On the service side of a machine-tending cell, a flat coated steel panel has an accessory position with two M5 threads, one 104 mm above the other, and this piece covers the position and its threads until an accessory is fitted. The panel is closed behind it; its edge lies 32 mm to one side of the threads' centre line, and a hinge begins 47 mm to the other side. The piece carries no load, but meets coolant mist, cleaning and the odd knock, and 40 are needed a year.

With no load and no opening to bridge, a flat plate is enough. It is cut by laser from 3 mm S235 sheet, which stays flat under two screws and survives knocks.

The width of 52 mm leaves 6 mm to the panel's edge and 21 mm to the hinge. The length of 126 mm puts each screw 11 mm from the end, so the button heads, 9.5 mm across, lie wholly on the plate. The holes are 5.5 mm, which gives the M5 screws some play for the position of the threads.

The corners have a radius of 4 mm. Tumbling takes the sharpness off all edges before powder coating, so that the coat holds there and nobody is cut while cleaning.

The part in build123d (millimetres):

```python
"""Rear blank."""

import math
from collections import namedtuple
from build123d import *

WAYS = {"+X": (1, 0, 0), "-X": (-1, 0, 0), "+Y": (0, 1, 0), "-Y": (0, -1, 0), "+Z": (0, 0, 1), "-Z": (0, 0, -1)}
PITCH = {3: 0.5, 4: 0.7, 5: 0.8, 6: 1.0, 8: 1.25, 10: 1.5, 16: 2.0}
TAP_DRILL = {3: 2.5, 4: 3.3, 5: 4.2, 6: 5.0, 8: 6.8, 10: 8.5, 16: 14.0}
CLEAR = {3: 3.4, 4: 4.5, 5: 5.5, 6: 6.6, 8: 9, 10: 11, 16: 18}
LEAD_IN = 0.6
Holes = namedtuple("Holes", "kind face at points d depth head sink tip", defaults=(0, 0, 140))
Flat = namedtuple("Flat", "face at outline reach")


def oblong(u0, v0, u1, v1, r=0):
    return [(u0, v0, r), (u1, v0, r), (u1, v1, r), (u0, v1, r)]


def around(centre, w, h, r=0):
    return oblong(centre[0] - w / 2, centre[1] - h / 2, centre[0] + w / 2, centre[1] + h / 2, r)


SHEET = 3
EDGE_BREAK = 0.3  # the cut edges of pieces too large for the tumbler are brushed off by hand before welding and coating
REAR_BLANK = (52, 126)
REAR_BLANK_SCREWS = [(0, -52), (0, 52)]


def spot(face, at, point):
    """The point in space of a hole's mouth."""
    u, v = point[:2]
    return Vector({"X": (at, u, v), "Y": (u, at, v), "Z": (u, v, at)}[face[-1]])


def outline(corners, axis="Z", at=0):
    """A face across the axis from its corners (u, v, radius)."""
    points, arcs = [spot(axis, at, c) for c in corners], []
    for k, corner in enumerate(corners):
        here, r = points[k], corner[2] if len(corner) > 2 else 0
        back, on = (points[k - 1] - here).normalized(), (points[(k + 1) % len(points)] - here).normalized()
        half = math.radians(back.get_angle(on)) / 2
        leg = r / math.tan(half)
        arcs.append((here + back * leg, here + (back + on).normalized() * (r / math.sin(half) - r), here + on * leg) if r else (here, None, here))
    edges = []
    for (start, middle, end), following in zip(arcs, arcs[1:] + arcs[:1]):
        edges += [Edge.make_three_point_arc(start, middle, end)] if middle is not None else []
        edges += [Edge.make_line(end, following[0])] if (end - following[0]).length > 1e-6 else []
    return Face(Wire(edges))


def prism(corners, axis, start, end):
    return Solid.extrude(outline(corners, axis, start), Vector(WAYS["+" + axis]) * (end - start))


def turned(profile, axis="Z", point=(0, 0)):
    """A profile of (radius, level[, corner radius]) revolved about the axis."""
    solid = Solid.revolve(outline(profile, "Y"), 360, Axis.Z)
    return solid.moved(Plane(spot(axis, 0, point), x_dir=(0, 0, 1) if axis != "Z" else (1, 0, 0), z_dir=WAYS["+" + axis]).location)


def hole_profile(h):
    """Radius and depth along one hole, from its mouth."""
    r, cone = h.d / 2, math.tan(math.radians(90 - h.tip / 2))
    mouth = [(h.head / 2, 0), (h.head / 2, h.sink), (r, h.sink)] if h.sink else [(r + LEAD_IN, 0), (r, LEAD_IN)] if h.kind == "seat" else [(r, 0)]
    if h.kind == "tap":
        core, end = TAP_DRILL[h.d] / 2, h.depth + 2.5 * PITCH[h.d]
        return [(0, 0), *mouth, (r, h.depth), (core, h.depth), (core, end), (0, end + core * cone)]
    if h.kind == "ream":
        return [(0, 0), *mouth, (r, h.depth), (r - 0.05, h.depth), (r - 0.05, h.depth + 1), (0, h.depth + 1 + (r - 0.05) * cone)]
    return [(0, 0), *mouth, (r, h.depth), (0, h.depth + r * cone * (h.kind == "blind"))]


def removed(cut):
    """The solids that a flat or a set of holes takes away."""
    if isinstance(cut, Flat):
        return [prism(cut.outline, cut.face[1], cut.at, cut.at + cut.reach * sum(WAYS[cut.face]))]
    tool = turned([(r, -depth) for r, depth in hole_profile(cut)])
    return [tool.moved(Plane(spot(cut.face, cut.at, p), z_dir=WAYS[cut.face]).location) for p in cut.points]


def machine(*cuts):
    """Takes flats and holes out of the part that is being built."""
    add([solid for cut in cuts for solid in removed(cut)], mode=Mode.SUBTRACT)


def plate(corners, thickness, *cuts, windows=(), broken=False):
    with BuildPart() as part:
        extrude(outline(corners), thickness, dir=(0, 0, 1))
        if windows:
            extrude([outline(window) for window in windows], thickness, dir=(0, 0, 1), mode=Mode.SUBTRACT)
        if broken:
            chamfer(part.faces().filter_by(Plane.XY).edges(), EDGE_BREAK)
        if cuts:
            machine(*cuts)
    return part.part


def through(points, d, thickness=SHEET):
    return Holes("through", "+Z", thickness, points, d, thickness)


result = plate(around((0, 0), *REAR_BLANK, 4), SHEET, through(REAR_BLANK_SCREWS, CLEAR[5]))
```
